- Job: roof of a small folding quadcopter and upper half of both front arm hinges.
- Datum: centreline x 0, nose toward −y, ground z 0 (mm).
- Lower shell: meets it at z 46.8, rising to 49 between y −26 and 18. Tail screws come up at (±15.2, 30) against faces at z 49.5.
- Front arms: pivots at (±24.6, −38.5). Hubs fill z 39 to 45.5, with a 5.7 mm tapered bore, and swing 115° back from 29° ahead of square. A 1.7 × 8 screw comes up each pivot from z 39.1.
- In each arm, an R1 nose pressed on the pivot by 10.5 N must hold it at both ends.
- Load: 0.9 N up, 82 mm from each pivot.
- Sensor turret: foot 26.6 × 31.4 mm, seated at z 58.6, screws at y −31.5 and −17.8. Its plug, 6 × 2.8 mm, passes through the roof midway between them.
- Nose bezel: closes the front, ahead of a seam that runs from y −68.2 on the centreline back to (±24.6, −57.8). Its rear edge rests on this shell.
- Battery: slides in from the tail, top at z 46.5. A key on it, 1.3 mm high, runs at x 10.2 to 11.4. Its latch rises to z 47.6 and must catch behind this shell's tail wall.
- Folded rotor blades lie above z 54, inner edges from (±19.5, 25) to (±25, −11).
- Dry use; 200,000 a year.

The shell is a roof and a hinge part in one, so I mould it in ABS with a 1.3 mm wall, parted along the seam.

- **Hinge posts.** Each hangs from the roof, 5.6 mm across, which leaves 0.1 mm in the arm's bore. It tapers with the bore, so it leaves the mould and still fits over its length. A ring 11.6 mm across, joined to the post by cross ribs, takes the arm's tilting load of 0.9 × 82 = 74 N·mm. It stands 0.05 mm above the hub.
- **Detent.** Two 120° grooves, 0.8 mm deep, lie 7° beyond the ends of the swing. The nose therefore stays on a flank and keeps pushing the arm onto its stop.
- **Ears.** The skin bulges sideways at the hinges to cover the rings.
- **Waist.** Both sides are scooped to about x ±16.5 at z 53, which leaves room for the folded blades.
- **Turret seat.** A shallow recess with 0.15 mm at the foot's front and sides places the turret before its screws go in.

CAD program (CadQuery, mm):

```python
"""Upper shell."""

import math
import cadquery as cq

WALL = 1.3
RIB = 1
DRAFT = 0.75
GAP = 0.15
PILOT = 1.4
CLEAR = 2.0
BOSS = 3.8
FRONT_PIVOT = (24.6, -38.5)
FRONT_ANGLE = -29
FRONT_Z = 39
FRONT_FOLD = 115
HULL = [
    (-80, 55.4, 12.6, 54.7, 17.6, 53.8, 25.5, 53.0, 27.0, 50.0),
    (-72, 57.0, 12.8, 56.3, 17.4, 55.3, 25.5, 54.7, 27.0, 51.0),
    (-64, 58.0, 13.0, 57.5, 17.2, 56.0, 25.5, 56.4, 27.1, 52.0),
    (-56, 58.7, 13.2, 58.3, 17.1, 56.5, 25.0, 58.0, 27.3, 53.0),
    (-47, 59.2, 13.4, 58.9, 17.0, 57.1, 22.8, 60.2, 27.4, 53.0),
    (-35, 59.3, 13.7, 59.1, 17.0, 57.8, 22.4, 60.3, 27.2, 53.0),
    (-24, 59.1, 13.8, 58.9, 17.0, 58.3, 21.8, 59.6, 26.4, 53.0),
    (-10, 58.5, 13.0, 58.2, 16.2, 58.3, 20.0, 58.4, 23.8, 53.0),
    (5, 57.6, 12.2, 57.2, 14.8, 57.4, 18.6, 57.5, 21.4, 53.0),
    (18, 56.4, 11.7, 56.1, 14.0, 57.4, 18.2, 57.7, 20.7, 53.0),
    (27, 55.4, 11.6, 55.4, 13.8, 57.9, 18.3, 57.9, 20.9, 53.0),
    (48, 52.8, 10.9, 52.8, 13.2, 55.9, 18.2, 55.9, 20.7, 51.0),
]
HULL_BLENDS, HULL_FOOT = (9, 0, 2, 1.2, 2.4), 44  # crown, crease, hollow, shoulder, flank
NOSE_Y, TAIL_Y, NOSE_CORNER, NOSE_CHEEK = -77.6, 45.6, (10.4, -75.3), (26.7, -62.1)
PROW = [(0, NOSE_Y, 40), (*NOSE_CORNER, 6), (*NOSE_CHEEK, 4), (33, -40), (33, TAIL_Y - 2), (0, TAIL_Y + 0.4, 200)]
PROW_EDGE = [(53.2, 0.2), (54.6, 0.6), (55.7, 1.4), (56.7, 2.6), (60.5, 8)]  # z, set back
SCOOP = {
    45.5: [(33, -22), (29.5, -18.5), (25.8, -11), (23.4, -2), (22.2, 9), (21.8, 18), (22.6, 22.5), (26, 25.5)],
    53.0: [(30, -29), (23.8, -23.5), (21.0, -14.5), (18.6, -4), (17.1, 8), (16.5, 18), (17.6, 24.5), (22, 27.5)],
    62.0: [(26, -36), (18.5, -30), (14.6, -21), (12.6, -10), (11.4, 5), (10.6, 17), (11.2, 23), (15, 26)],
}
LEDGE, LEDGE_Z, LEDGE_FALL = [(18, -27), (24.7, -25.2, 2.2), (24.4, -18, 12), (21.4, -10)], 53.9, 15  # the step in the scoop's front end
SEAM = [(-90, 52.8), (-66.5, 46.8), (-30, 46.8), (-26, 49), (18, 49), (24, 46.8), (60, 46.8)]  # y, z where the shells meet
SEAM_Z = SEAM[1][1]
BEZEL_SEAM = [(0, -68.2, 40), (10.4, -66.9, 8), (24.6, -57.8, 3), (34, -47)]
EAR, EAR_TOP, EAR_BEVEL, EAR_BLEND = [(21, -46.8), (31.5, -46.2, 4.5), (31.5, -29.2, 3.5), (21, -27)], 51.5, 1.1, 1
TAIL_WELL, TAIL_WELL_Z = [(11.5, 25.6, 1.5), (10.3, 48)], 52.4
FINS, FIN_PITCH, FIN_W, FIN_TOP = 5, 3.8, 0.9, (55.1, 53)
FLOOR = 1.2
TAIL_SCREW, TAB_Z = (15.2, 30), 48.3
BEZEL_RESTS, BEZEL_REST_Z = [(3, -67.9), (11, -66.4)], 53.2  # ribs under the hood that carry the bezel
ROOT_H = 6.5
POST_D = 5.6
JOURNAL = 1.3
LEAD_IN = 0.4
END_PLAY = 0.05
THRUST_R = 5.8
NOTCH = 0.8
NOTCH_ANGLE = 120
PAST_STOP = 7
SEAT_Z = 58.6
SKIRT = [(0, -39.7), (13.3, -39.1, 4.2), (13.3, -8.8, 3.5), (0, -8.3)]
DECK_SCREWS = (-31.5, -17.8)
PLUG_WAY = (3.6, 7.4)  # passes the turret's plug
PACK_Z = (30.25, 46.5)
PACK_KEY = (10.2, 11.4, 1.3)


def tan(angle):
    return math.tan(math.radians(angle))


def both(half):
    """The whole outline from its +x half."""
    return [*half, *((-p[0], *p[1:]) for p in reversed(half) if p[0])]


def rect(x0, x1, y0, y1):
    return [(x0, y0), (x1, y0), (x1, y1), (x0, y1)]


def corners(points):
    """Each corner with the unit ways to its neighbours, and its radius."""
    at = [cq.Vector(p[0], p[1]) for p in points]
    return [(p, (at[k - 1] - p).normalized(), (at[(k + 1) % len(at)] - p).normalized(), (*points[k], 0)[2]) for k, p in enumerate(at)]


def inset(points, by):
    """The outline moved inward."""
    moved = []
    for p, back, on, radius in corners(points):
        a, b = cq.Vector(back.y, -back.x), cq.Vector(-on.y, on.x)
        p = p + (a + b) * (by / (1 + a.dot(b)))
        moved.append((p.x, p.y, radius and max(radius - math.copysign(1, on.cross(back).z) * by, 0.25)))
    return moved


def outline(points, z=0, plane="XY", blended=False):
    """A closed wire with round corners; blended corners run out over their third number instead."""
    turns = []
    for p, back, on, radius in corners(points):
        half = back.getAngle(on) / 2
        run = radius if blended else radius / math.tan(half)
        a, b = p + back * run, p + on * run
        if radius and blended:
            turns.append((a, b, cq.Edge.makeBezier([a, p, b])))
        elif radius:
            middle = p + (back + on).normalized() * (radius / math.sin(half) - radius)
            turns.append((a, b, cq.Edge.makeThreePointArc(a, middle, b)))
        else:
            turns.append((a, b, None))
    edges = []
    for (_, b, arc), (a, _, _) in zip(turns, turns[1:] + turns[:1]):
        edges += [*([arc] if arc else []), cq.Edge.makeLine(b, a)]
    return cq.Wire.assembleEdges(edges).moved(cq.Location(cq.Plane.named(plane)) * cq.Location(cq.Vector(0, 0, z)))


def tower(*levels, ruled=True):
    """A loft through (height, outline) levels."""
    return cq.Workplane(obj=cq.Solid.makeLoft([outline(points, z) for z, points in levels], ruled))


def prism(points, z0, z1):
    return cq.Workplane(obj=cq.Solid.extrudeLinear(outline(points, z0), [], cq.Vector(0, 0, z1 - z0)))


def drafted(points, root, tip, draft=DRAFT):
    """A block that has this outline at its root and narrows to its tip."""
    return tower((root, points), (tip, inset(points, abs(tip - root) * tan(draft))))


def rib(points, root, tip):
    """A block that has this outline at its tip and widens to its root."""
    return drafted(points, tip, root, -DRAFT)


def cone(at, z0, z1, d0, d1):
    way = cq.Vector(0, 0, math.copysign(1, z1 - z0))
    return cq.Workplane(obj=cq.Solid.makeCone(d0 / 2, d1 / 2, abs(z1 - z0), cq.Vector(*at, z0), way))


def post(at, root, tip, d=BOSS):
    """A drafted boss or core pin, d across at its tip."""
    return cone(at, root, tip, d + 2 * abs(tip - root) * tan(DRAFT), d)


def pilot(at, mouth, floor):
    """The tapered hole that a tapping screw forms its thread in."""
    return cone(at, mouth, floor, PILOT, PILOT - 2 * abs(floor - mouth) * tan(0.6))


def even(rows, count):
    """Rows at even steps, on curves that pass through the given ones and never overshoot them."""
    rates = [[(v - u) / (b[0] - a[0]) for u, v in zip(a, b)] for a, b in zip(rows, rows[1:])]
    slopes = [rates[0], *([2 * p * q / (p + q) if p * q > 0 else 0 for p, q in zip(a, b)] for a, b in zip(rates, rates[1:])), rates[-1]]
    out = []
    for i in range(count):
        s = rows[0][0] + i * (rows[-1][0] - rows[0][0]) / (count - 1)
        k = min(sum(row[0] <= s for row in rows), len(rows) - 1) - 1
        h = rows[k + 1][0] - rows[k][0]
        t = (s - rows[k][0]) / h
        out.append([(1 + 2 * t) * (1 - t) ** 2 * a + t * (1 - t) ** 2 * h * p + t * t * (3 - 2 * t) * b + t * t * (t - 1) * h * q
                    for a, b, p, q in zip(rows[k], rows[k + 1], slopes[k], slopes[k + 1])])
    return out


def hull(deep=0):
    """Hood, shoulders, deck and tail pods, with the nose's and tail's faces and the scooped waist."""
    sections = []
    for y, crown, *p in even(HULL, 20):
        half = [(p[6] + (p[7] - HULL_FOOT) * tan(2), HULL_FOOT, 0), *((p[2 * k], p[2 * k + 1], HULL_BLENDS[k + 1]) for k in (3, 2, 1, 0)), (0, crown, HULL_BLENDS[0])]
        moved = [(x, z, blend * (1 - deep / 3)) for (x, z, _), (_, _, blend) in zip(inset(both(half), deep), both(half))]
        sections.append(outline(moved, -y, "XZ", blended=True))
    body = cq.Workplane(obj=cq.Solid.makeLoft(sections))
    prow = inset(both(PROW), deep)
    edge = [(z - deep * back / (back + 1), inset(prow, back)) for z, back in PROW_EDGE]
    bow = tower((HULL_FOOT - 1, prow), edge[0]).union(tower(*edge[:-1], ruled=False)).union(tower(*edge[-2:]))
    ledge = drafted(inset(LEDGE, deep), LEDGE_Z - deep, HULL_FOOT - 2, -LEDGE_FALL).rotate(
        (0, LEDGE[1][1], LEDGE_Z), (1, LEDGE[1][1], LEDGE_Z), -LEDGE_FALL
    )
    return body.intersect(bow).cut(scoop(deep).cut(ledge).mirror("YZ", union=True))


def scoop(deep):
    levels = []
    for z, points in SCOOP.items():
        moved = inset([*reversed(points), (40, points[0][1] - 4), (40, points[-1][1] + 3)], -deep)[:len(points)]
        line = [cq.Vector(x, y, z - 0.45 * deep) for x, y, _ in moved]
        far = [cq.Vector(45, line[-1].y, line[0].z), cq.Vector(45, line[0].y, line[0].z)]
        levels.append(cq.Wire.assembleEdges([
            cq.Edge.makeSpline(line, parameters=[0, 0.6, 1.4, 2.6, 4, 5.3, 6.4, 7.2]),
            *(cq.Edge.makeLine(a, b) for a, b in zip([line[-1], *far], [*far, line[0]])),
        ]))
    return cq.Workplane(obj=cq.Solid.makeLoft(levels))


def skin(deep=0):
    """The hull with the ears over the front hinges and the well between the tail pods."""
    ear, top = inset(EAR, deep), EAR_TOP - deep
    block = tower((HULL_FOOT + 2, ear), (top - EAR_BEVEL, inset(ear, 0.15)), (top, inset(ear, EAR_BEVEL)))
    if not deep:
        block = block.edges().filter(lambda e: abs(e.Center().z - (top - EAR_BEVEL)) < 1e-3).fillet(EAR_BLEND)
        block = block.edges(">Z").fillet(EAR_BLEND)
    well = drafted(inset(both(TAIL_WELL), -deep), TAIL_WELL_Z - deep, 60, -3)
    return hull(deep).union(block.mirror("YZ", union=True)).cut(well)


def nose(gap):
    """All that lies ahead of the bezel's seam."""
    return drafted(inset(both([(34, -90), *reversed(BEZEL_SEAM)]), gap), 40, 62, math.copysign(DRAFT, gap))


def turret_seat(grow):
    return inset(both(SKIRT), -grow)


def pivot_post(at, root, arm_z, angle, fold):
    """The post that an arm turns on, with its thrust ring, and a V groove for the detent a little past each end of the swing."""
    tip, top, past = arm_z + JOURNAL, arm_z + ROOT_H + END_PLAY, math.copysign(PAST_STOP, fold)
    body = post(at, root, tip + LEAD_IN, POST_D).union(cone(at, tip + LEAD_IN, tip, POST_D, POST_D - 2 * LEAD_IN))
    flank = (NOTCH + 0.3) * tan(NOTCH_ANGLE / 2)
    vee = [(POST_D / 2 - NOTCH, 0), (POST_D / 2 + 0.3, -flank), (POST_D / 2 + 0.3, flank)]
    for turn in (angle - past, angle + fold + past):
        body = body.cut(rib(inset(vee, -0.02), tip - 0.1, top).rotate((0, 0, 0), (0, 0, 1), turn).translate((*at, 0)))
    bore = cone(at, top, root, 2 * (THRUST_R - RIB), 2 * (THRUST_R - RIB - (root - top) * tan(DRAFT)))
    body = body.union(post(at, root, top, 2 * THRUST_R).cut(bore))
    for turn in (0, 90):
        web = rib(rect(RIB / 2 - THRUST_R, THRUST_R - RIB / 2, -RIB / 2, RIB / 2), root, top)
        body = body.union(web.rotate((0, 0, 0), (0, 0, 1), turn).translate((*at, 0)))
    return body.cut(pilot(at, tip, root))


def key_way():
    """The notch in the tail for the battery's key."""
    x0, x1, height = PACK_KEY
    return rib(rect(x0 - 0.45, x1 + 0.45, TAIL_Y - 4, TAIL_Y + 2), SEAM_Z - 1, PACK_Z[1] + height + 0.4)


tops = SEAT_Z + 1.5
middle, inside = skin(WALL / 2), skin(WALL)
under_seam = (
    cq.Workplane("YZ")
    .workplane(offset=-60)
    .polyline([(SEAM[0][0], -20), (SEAM[-1][0], -20), *reversed(SEAM)])
    .close()
    .extrude(120)
)

inner = (
    pivot_post(FRONT_PIVOT, tops, FRONT_Z, FRONT_ANGLE, FRONT_FOLD)
    .union(post(TAIL_SCREW, tops, TAB_Z + FLOOR).cut(pilot(TAIL_SCREW, TAB_Z + FLOOR, tops)))
    .union(rib(rect(8, 8 + RIB, -8, 20), tops, PACK_Z[1] + 0.3))  # battery guides
    .mirror("YZ", union=True)
)
room = cq.Workplane(origin=(0, 0, 30)).box(80, 120, HULL_FOOT + 4 - 30, centered=(True, True, False))
inner = inner.intersect(room.union(middle))

rests = (
    cq.Workplane(origin=(0, 0, BEZEL_REST_Z))
    .pushPoints([(side * x, y + 1.5) for x, y in BEZEL_RESTS for side in (1, -1)])
    .rect(RIB, 7)
    .extrude(tops - BEZEL_REST_Z)
    .intersect(middle)
    .cut(nose(-GAP).cut(inside.translate((0, 0, -0.1))))
)

part = (
    skin()
    .cut(cq.Workplane().add(inside).add(under_seam).add(nose(-GAP / 3)))
    .union(inner)
    .union(rests)
    .union(prism(turret_seat(0.5), SEAT_Z - WALL, SEAT_Z - 0.4))
    .union(prism(turret_seat(GAP), SEAT_Z - 0.5, SEAT_Z))
    .cut(prism(turret_seat(GAP), SEAT_Z, SEAT_Z + 3))
)

fin = (
    cq.Workplane("YZ")
    .workplane(offset=-2)
    .polyline([
        (TAIL_WELL[0][1] - 0.6, TAIL_WELL_Z - 1),
        (TAIL_Y - 0.4, TAIL_WELL_Z - 1),
        (TAIL_Y - 0.5, FIN_TOP[1]),
        (TAIL_WELL[0][1] - 0.6, FIN_TOP[0]),
    ])
    .close()
    .extrude(4)
    .intersect(rib(rect(-FIN_W / 2, FIN_W / 2, 20, 50), TAIL_WELL_Z - 0.5, FIN_TOP[0] + 0.5))
)
for k in range(FINS):
    part = part.union(fin.translate(((k - (FINS - 1) / 2) * FIN_PITCH, 0, 0)))

deck = cq.Workplane(origin=(0, 0, 55))
result = (
    part
    .cut(deck.pushPoints([(0, y) for y in DECK_SCREWS]).circle(CLEAR / 2).extrude(5))
    .cut(deck.center(0, sum(DECK_SCREWS) / 2).circle(PLUG_WAY[1] / 2).extrude(5))
    .cut(key_way())
)
```
